At the corner of a rail car's deck stands a mast of 80 × 80 × 5 mm square tube, its corners rounded by 10 mm, with a level arm of the same tube on top. This part stiffens the corner between them. Measure from where the mast's outer face meets the arm's underside: the arm runs 570 mm out, and the mast runs down 2.5 m.

A round strut of 33.7 mm also rises to the arm. Its axis lies 24 mm to one side of the mast's middle plane, and meets the arm 282 mm out; lower down it leans in toward the mast by 4°. The part must pass it without touching. Someone may pull on the arm's free end with 1 kN. The yard is hot and dusty, and three are wanted each year.

A straight diagonal at 45° is the simplest stiffener, and both its ends get the same cut. It meets mast and arm 500 mm from the corner, which makes it 707 mm long on its axis. Its outer foot ends 528 mm out, so 42 mm of arm is left for the weld.

The pull puts 1 kN × 570 / 500 / cos 45° = 1.6 kN into it. On the 535 mm² of a 40 × 40 × 4 mm tube that is 3 MPa, so strength doesn't choose the section. The strut does: its near side lies 7 mm past the mast's middle plane, which leaves 47 mm of the mast's width. A 40 mm tube set 15 mm off the middle fits there, with 5 mm to the mast's edge and 2 mm to the strut. That edge is rounded by 10 mm, on the arm too, so the tube's outer face stands 10 − √(10² − 5²) = 1.3 mm off it, and the weld must fill this gap.

S235 tube is sawn to length with two mitres. The 4 mm wall welds easily to the mast.

CAD program (build123d, mm):

```python
"""Mast brace, drawn upright: its axis is z, from the mast's face at z = 0 to the arm's underside at z = 707; +x faces the corner between them."""

import math
from build123d import *

MAST_BRACE = (40, 40, 4)


def polar(r, angle, centre=(0, 0)):
    return centre[0] + r * math.cos(math.radians(angle)), centre[1] + r * math.sin(math.radians(angle))


def corners(x0, x1, y0, y1, r=0):
    return [(x0 + r, y0 + r, r), (x1 - r, y0 + r, r), (x1 - r, y1 - r, r), (x0 + r, y1 - r, r)]


def centred(width, height, r=0):
    return corners(-width / 2, width / 2, -height / 2, height / 2, r)


def wrapped(points):
    """The face inside a line drawn anticlockwise through corners (x, y) and round circles (x, y, r); a negative r is a hollow."""
    points = [(*p, 0)[:3] for p in points]
    runs = []
    for (x0, y0, r0), (x1, y1, r1) in zip(points, points[1:] + points[:1]):
        way = math.degrees(math.atan2(y1 - y0, x1 - x0) - math.asin((r1 - r0) / math.hypot(x1 - x0, y1 - y0)))
        runs.append((polar(r0, way - 90, (x0, y0)), polar(r1, way - 90, (x1, y1)), way))
    edges = []
    for (x, y, r), before, after in zip(points, runs[-1:] + runs, runs):
        if r:
            turn = (after[2] - before[2]) % 360 - 360 * (r < 0)
            edges.append(Edge.make_three_point_arc(before[1], polar(r, before[2] + turn / 2 - 90, (x, y)), after[0]))
        edges.append(Edge.make_line(after[0], after[1]))
    face = Face(Wire(edges))
    return face if face.normal_at().Z > 0 else -face


def outline(edge, holes=(), windows=()):
    """A flat sketch: its edge (points for wrapped, or a radius), less round holes (x, y, d) and windows."""
    with BuildSketch() as sketch:
        if isinstance(edge, list):
            add(wrapped(edge))
        else:
            Circle(edge)
        cuts = [Face(Wire.make_circle(d / 2, Plane((x, y, 0)))) for x, y, d in holes] + [wrapped(w) for w in windows]
        if cuts:
            add(cuts, mode=Mode.SUBTRACT)
    return sketch.sketch


def hollow(section):
    width, height, wall = section
    return outline(centred(width, height, 2 * wall), windows=[centred(width - 2 * wall, height - 2 * wall, wall)])


BRACE = 500
BRACE_LENGTH = BRACE * math.sqrt(2)
section = hollow(MAST_BRACE)
length = BRACE_LENGTH
start = 45
end = -45

with BuildPart() as part:
    extrude(Pos(0, 0, -length) * section, 3 * length)
    for z, angle, keep in ((0, start, Keep.TOP), (length, end, Keep.BOTTOM)):
        split(bisect_by=Plane((0, 0, z), z_dir=(-math.tan(math.radians(angle)), 0, 1)), keep=keep)

result = part.part
```
